Please design the seat for three spring mounts in a row under a generator set. There is one row on each side of the set, so we need 80 seats a year.

The seat lies on a 5 mm steel floor, over cross members 100 mm wide. Taking the first mount's middle as zero, the others stand at 340 and 1,020 mm, each over a member. A mount's foot is 290 × 180 mm and 12 mm thick, with two 17.5 mm holes 240 mm apart along the row. The mounts are 115 mm high, and the skid that rests on them has its underside 135 mm above the floor.

Each mount carries about 1,140 kg, or 11.2 kN. The mounts are bolted down from above once the set has been rolled in; the floor's underside can't be reached then.

Three mounts need level seats, threads that can be used from above, and 135 − 115 = 20 mm of height. A length of S235 flat bar, 200 × 20 mm, gives all three with one saw cut at each end. It is welded to the floor and painted with it, the threads masked.

- **One bar, 1,320 mm long.** All six holes are drilled in one piece, so the mounts' spacing doesn't depend on how three separate pads were welded.
- **Six M16 threads, right through.** The 5 mm floor is too thin to hold them. An M16 × 30 bolt through the 12 mm foot engages 18 mm and stops 2 mm above the floor.
- **Width 200 mm.** It leaves 10 mm beside the foot on each side.

The load passes straight down into the cross member: 11,200 N / (100 × 200 mm²) = 0.6 MPa. The bar is hardly bent, so strength doesn't set its thickness.

The model, in OpenSCAD:

```openscad
// Long mount pad.

$fn = 96;

SIDES = [-1, 1];
MOUNT_X = [2930, 4970, 5990, 6330, 7010];  // their middle lies under the set's centre of gravity
MOUNT_PAD = [300, 200, 20];
MOUNT_BOLTS = 240;
BOLT_HOLE = 16;
eps = 1;

// One pad under the mounts at xs, with a pair of bolt holes for each; the first mount is at x = 0.
module mount_seats(xs) {
    length = xs[len(xs) - 1] - xs[0] + MOUNT_PAD[0];

    difference() {
        translate([-MOUNT_PAD[0] / 2, -MOUNT_PAD[1] / 2, 0])
            cube([length, MOUNT_PAD[1], MOUNT_PAD[2]]);

        for (x = xs, side = SIDES)
            translate([x - xs[0] + side * MOUNT_BOLTS / 2, 0, -eps])
                cylinder(d = BOLT_HOLE, h = MOUNT_PAD[2] + 2 * eps);
    }
}

module long_mount_pad() {
    mount_seats([for (i = [2 : len(MOUNT_X) - 1]) MOUNT_X[i]]);
}

long_mount_pad();
```
